Behind the leaning front of a small game, one part must hold the window, the display and the main circuit board together as a unit. Measure y up the outer face from its foot and depth square to it: the wall ends at depth 2; the window is 60 x 46 x 1.5, centred at y 29, and can bend 1.2 mm under a thumb; the display is 51 x 46 x 2.5, centred at y 31, its 46.8 x 35.1 picture at y 28.5, with a 9.5 mm tail from its top edge. The 72 x 43 board has 2.2 mm screws at x ±33, y 15.5 and 49.5, and needs 2.9 mm behind the display for foam; the wall's 2.2 mm screw bosses, 4.4 across at the tip, end 7 deep at x ±36, y 6 and 59, tilted 10 degrees from square to the face so that they rise toward their tips; 100,000 a year.

A flat plate between window and display keeps them apart. It is 2 mm thick, more than the window's 1.2 mm bend. It measures 83 x 64 to reach the four bosses, and is injection moulded in ABS.

The opening is 47.8 x 36.1, 0.5 mm larger a side than the picture. Ribs 1.2 mm wide locate the window in front and the display behind, with 0.2 mm of play. The window's rib is 1.3 high, below the window's face, so the wall presses on the window and not on the rib. The display's rib has a 19 mm gap at the top for the tail.

Four bosses, 5.4 long, set the board 2.9 mm behind the display. At the corners, cups swallow the wall's bosses. Their 1.5 mm floors are tilted 10 degrees to lie square on the boss tips, so the screws pull straight.

The model, in CadQuery:

```python
"""Screen frame."""

import math

import cadquery as cq

WALL = 2
DRAFT = 1
LEAN = 10
FLOOR = 1.5
RIB = 1.2
PLAY = 0.2
SMALL_SCREW = (2.2, 6.5)
BEVEL_Y = 29
PICTURE_W, PICTURE_H, VIEW_Y = 46.8, 35.1, 28.5  # active area of a 2.3 inch, 320 x 240 panel
VIEW_W, VIEW_H = PICTURE_W + 1, PICTURE_H + 1
WINDOW_W, WINDOW_H, WINDOW_T = 60, 46, 1.5  # its rim is trapped between shell and frame
LCD_W, LCD_H, LCD_T, LCD_Y = 51, 46, 2.5, VIEW_Y + 2.5
TAIL_W = 9.5
FRAME_W, FRAME_H, FRAME_Y, EAR_DEPTH = 83, 64, 32.5, 7
EARS = [(x, FRAME_Y + y) for x in (-36, 36) for y in (-26.5, 26.5)]
LCD_GAP = 2.9
MAIN_HOLES = [(x, y) for x in (-33, 33) for y in (-17, 17)]
FRAME_FRONT = -WALL - WINDOW_T
FRAME_BACK = FRAME_FRONT - WALL


def rounded_block(width, height, radius, y, z, amount):
    """A block with rounded corners, extruded from height z."""
    return (
        cq.Workplane("XY", origin=(0, y, z))
        .rect(width, height)
        .extrude(amount)
        .edges("|Z")
        .fillet(radius)
    )


def post(d, height, z):
    """A drafted boss or bore that points down from height z, d across at its tip."""
    root = d / 2 + height * math.tan(math.radians(DRAFT))
    return cq.Solid.makeCone(root, d / 2, height, cq.Vector(0, 0, z), cq.Vector(0, 0, -1))


def pilot(screw, depth, z):
    """A cored hole for a tapping screw, up from height z."""
    mouth = 0.41 * screw[0]
    end = mouth - depth * math.tan(math.radians(0.6))
    return cq.Solid.makeCone(mouth, end, depth, cq.Vector(0, 0, z), cq.Vector(0, 0, 1))


def ear_cup(d, depth):
    """A drafted cup behind the frame whose floor is square to the shell's boss."""
    keep = (
        cq.Workplane("XY")
        .box(30, 30, 20, centered=(True, True, False))
        .rotate((0, 0, 0), (1, 0, 0), LEAN)
        .translate((0, 0, -depth))
    )
    return cq.Workplane(obj=post(d, depth, FRAME_FRONT)).intersect(keep)


EAR_SEAT = EAR_DEPTH + FLOOR / math.cos(math.radians(LEAN))

ears = cq.Workplane("XY").pushPoints(EARS)
ear, hollow = ear_cup(9.5, EAR_SEAT), ear_cup(6.8, EAR_DEPTH)

frame = rounded_block(FRAME_W, FRAME_H, 5, FRAME_Y, FRAME_FRONT, -WALL).cut(
    rounded_block(VIEW_W, VIEW_H, 1, VIEW_Y, FRAME_FRONT, -WALL)
)

# Ribs round the window and the LCD, with a gap for its tail; bosses for the board, ears for the shell's screws
window_rib = rounded_block(
    WINDOW_W + 2 * (PLAY + RIB), WINDOW_H + 2 * (PLAY + RIB), 2.5, BEVEL_Y, FRAME_FRONT, WINDOW_T - PLAY
).cut(
    rounded_block(WINDOW_W + 2 * PLAY, WINDOW_H + 2 * PLAY, 1.5, BEVEL_Y, FRAME_FRONT, WINDOW_T - PLAY)
)
lcd_plane = cq.Workplane("XY", origin=(0, LCD_Y, FRAME_BACK))
lcd_rib = (
    rounded_block(LCD_W + 2 * (PLAY + RIB), LCD_H + 2 * (PLAY + RIB), 1, LCD_Y, FRAME_BACK, -LCD_T)
    .cut(lcd_plane.rect(LCD_W + 2 * PLAY, LCD_H + 2 * PLAY).extrude(-LCD_T))
    .cut(lcd_plane.center(0, LCD_H / 2).rect(2 * TAIL_W, LCD_H).extrude(-LCD_T))
)
frame = frame.union(window_rib).union(lcd_rib)

bosses = cq.Workplane("XY").pushPoints([(x, FRAME_Y + y) for x, y in MAIN_HOLES])
boss_height = LCD_T + LCD_GAP
frame = frame.union(bosses.eachpoint(post(2.1 * SMALL_SCREW[0], boss_height, FRAME_BACK)))
frame = frame.cut(bosses.eachpoint(pilot(SMALL_SCREW, boss_height, FRAME_BACK - boss_height)))

frame = frame.union(ears.eachpoint(ear.val())).cut(ears.eachpoint(hollow.val()))
frame = frame.cut(
    cq.Workplane("XY", origin=(0, 0, -EAR_DEPTH))
    .pushPoints([(x, y + FLOOR / 2 * math.sin(math.radians(LEAN))) for x, y in EARS])
    .circle(SMALL_SCREW[0] / 2 + 0.3)
    .extrude(1.5 * WALL, both=True)
)

result = frame
```
